- Carries the shoulder reducer and its motor on the base of a SCARA robot. Datum: shoulder axis on the base's top face; x to the rear, z up.
- Base: 122 mm hole on the axis; M8 threads at x, y = ±57.5; two 4 mm dowels, 4 high, at (−62, 26) and (62, −26). A stop block stands from x = 80.
- Reducer: fixed ring 110 across, its face at z = 4, with sixteen M5 threads on a 100 circle from 11.25°, screwed from below, and a hole, 5 deep, at 45° on that circle for a 4 mm diamond pin that is pressed into the plate. An outer ring 142 across turns above z = 19.
- Motor adapter, from below: it bears 14 under the reducer's face, with an O-ringed spigot for an 84 bore and four M5 screws on a 108 circle from 0°.
- Must hold grease.
- Load: 250 N m of torque, 193 N m of tilt.
- 300 a year.

The plate has to put reducer and motor on one axis and pass 193 N m of tilt to four corner screws. I mill it from C45 and nickel plate it; the corners are only 7 thick, and steel is three times as stiff there as aluminium.

A hub of 121.8 drops 10 into the base's hole, which gives the 14 mm deck between reducer and adapter without raising the arm. The dowels locate the plate, so the hub has 0.2 of play.

The 110 pilot, 3 deep, and the 84 port are finished in one set-up. The port has a 1 mm lead-in for the O-ring. The sixteen reducer screws sink 5.5 into the underside, clear of the adapter. The adapter's M5 threads are blind and lie outside the seals.

The M8 countersinks, 18 across, begin 72.3 from the axis, just outside the turning ring's 71, so a driver passes the ring. A line is engraved as zero mark.

CAD program (FreeCAD, mm):

```python
"""Top plate. Origin on the base's top; it comes out upward with the reducer and the motor on it."""

import math
import FreeCAD as App
import Part
from FreeCAD import Vector


def tan(angle):
    return math.tan(math.radians(angle))


def polar(radius, angle):
    return (radius * math.cos(math.radians(angle)), radius * math.sin(math.radians(angle)))


def bolt_circle(pcd, count, start=0.0):
    return [polar(pcd / 2, start + 360 * k / count) for k in range(count)]


def both_sides(*points):
    return [(x, side * y) for x, y in points for side in (-1, 1)]


MARK = dict(w=1.5, depth=1, length=12)
PIN_D = 4
PIN_DEPTH = 8
DOWEL_FIT = 0.02
LEAD_IN = 0.5
SEAL_LEAD_IN = 1
PITCH = {3: 0.5, 4: 0.7, 5: 0.8, 6: 1, 8: 1.25, 10: 1.5, 12: 1.75, 25: 1.5}
TAP_DRILL = {3: 2.5, 4: 3.3, 5: 4.2, 6: 5, 8: 6.8, 12: 10.2}
CLEAR = {3: 3.4, 4: 4.5, 5: 5.5, 6: 6.6, 8: 9, 10: 11}
COUNTERBORE = {4: 7.5, 5: 9.5, 6: 11, 8: 14}
DRILL_POINT = 140
TOP_PLATE_W, TOP_PLATE_T, TOP_HUB_D, TOP_HUB_PLAY, TOP_HUB_H, TOP_PILOT = 136, 7, 122, 0.2, 10, 3
TOP_SCREWS, TOP_SINK_D = both_sides((-57.5, 57.5), (57.5, 57.5)), 18  # outside the reducer's ring; a driver reaches each when the arm's rear end is swung toward it
TOP_PINS = [(-62, 26), (62, -26)]
SHOULDER = dict(spline_d=110, screw=5, sink=5.5, spline_pcd=100, port=84, deck=14, adapter_pcd=108)
SPLINE_SCREWS = 16
SPLINE_PIN_ANGLE = 45


def on_top(points, z):
    """Places on a face that looks up."""
    return [App.Placement(Vector(x, y, z), App.Rotation()) for x, y in points]


def beneath(points, z):
    """Places on a face that looks down."""
    return [App.Placement(Vector(x, y, z), App.Rotation(Vector(1, 0, 0), 180)) for x, y in points]


def cut_at(body, places, tool):
    return body.cut([tool.transformed(place.toMatrix()) for place in places])


def drill(body, places, d, depth):
    return cut_at(body, places, Part.makeCylinder(d / 2, depth, Vector(0, 0, -depth)))


def core_depth(d, thread):
    """A blind hole is drilled three pitches deeper than its thread."""
    return thread + 3 * PITCH[d]


def tap_blind(body, places, d, thread):
    core, depth = TAP_DRILL[d] / 2, core_depth(d, thread)
    tip = core / tan(DRILL_POINT / 2)
    hole = Part.makeCylinder(d / 2, thread, Vector(0, 0, -thread)).multiFuse([
        Part.makeCylinder(core, depth, Vector(0, 0, -depth)),
        Part.makeCone(0, core, tip, Vector(0, 0, -depth - tip)),
    ]).removeSplitter()
    return cut_at(body, places, hole)


def lead_in(body, places, d, size=LEAD_IN):
    return cut_at(body, places, Part.makeCone(d / 2, d / 2 + size, size, Vector(0, 0, -size)))


def zero_mark(body, place):
    """An engraved line, from place toward its +x."""
    length, half = MARK["length"], MARK["w"] / 2
    line = Part.Wire([
        Part.LineSegment(Vector(0, -half, 0), Vector(length, -half, 0)).toShape(),
        Part.Arc(Vector(length, -half, 0), Vector(length + half, 0, 0), Vector(length, half, 0)).toShape(),
        Part.LineSegment(Vector(length, half, 0), Vector(0, half, 0)).toShape(),
        Part.Arc(Vector(0, half, 0), Vector(-half, 0, 0), Vector(0, -half, 0)).toShape(),
    ])
    return cut_at(body, [place], Part.Face(line).extrude(Vector(0, 0, -MARK["depth"])))


def spline_holes(r):
    return bolt_circle(r["spline_pcd"], SPLINE_SCREWS, 180 / SPLINE_SCREWS)


def spline_pin(r, side=1):
    """A diamond pin between two screws clocks each face of a reducer; side is -1 if that hangs upside down."""
    return [polar(r["spline_pcd"] / 2, side * SPLINE_PIN_ANGLE)]


def adapter_holes(r):
    return bolt_circle(r["adapter_pcd"], 4)


ADAPTER_THREAD = 8


def top_plate_blank():
    plate = Part.makeBox(TOP_PLATE_W, TOP_PLATE_W, TOP_PLATE_T, Vector(-TOP_PLATE_W / 2, -TOP_PLATE_W / 2, 0))
    return plate.makeFillet(2, [e for e in plate.Edges if abs(e.CenterOfMass.z - TOP_PLATE_T / 2) < 0.01])


def top_hub():
    hub = Part.makeCylinder((TOP_HUB_D - TOP_HUB_PLAY) / 2, TOP_HUB_H, Vector(0, 0, -TOP_HUB_H))
    return hub.makeChamfer(LEAD_IN, [e for e in hub.Edges if abs(e.CenterOfMass.z + TOP_HUB_H) < 0.01])


TOP_MARK = App.Placement(Vector(0, -SHOULDER["spline_d"] / 2 - 3, TOP_PLATE_T), App.Rotation(Vector(0, 0, 1), -90))

r, seat = SHOULDER, TOP_PLATE_T - TOP_PILOT
top = top_plate_blank().fuse(top_hub()).removeSplitter()
top = drill(top, on_top([(0, 0)], TOP_PLATE_T), r["spline_d"], TOP_PILOT)
top = lead_in(top, on_top([(0, 0)], TOP_PLATE_T), r["spline_d"])
top = drill(top, on_top([(0, 0)], seat), r["port"], r["deck"])
top = lead_in(top, beneath([(0, 0)], -TOP_HUB_H), r["port"], SEAL_LEAD_IN)
top = drill(top, beneath(spline_holes(r), -TOP_HUB_H), CLEAR[r["screw"]], r["deck"])
top = drill(top, beneath(spline_holes(r), -TOP_HUB_H), COUNTERBORE[r["screw"]], r["sink"])
top = tap_blind(top, beneath(adapter_holes(r), -TOP_HUB_H), 5, ADAPTER_THREAD)
top = drill(top, on_top(TOP_SCREWS, TOP_PLATE_T), CLEAR[8], TOP_PLATE_T)
top = lead_in(top, on_top(TOP_SCREWS, TOP_PLATE_T), CLEAR[8], (TOP_SINK_D - CLEAR[8]) / 2)
top = drill(top, on_top(TOP_PINS, TOP_PLATE_T), PIN_D + DOWEL_FIT, TOP_PLATE_T)
top = drill(top, on_top(spline_pin(r), seat), PIN_D - DOWEL_FIT, PIN_DEPTH)
top = zero_mark(top, TOP_MARK)

result = top
Part.show(result)
```
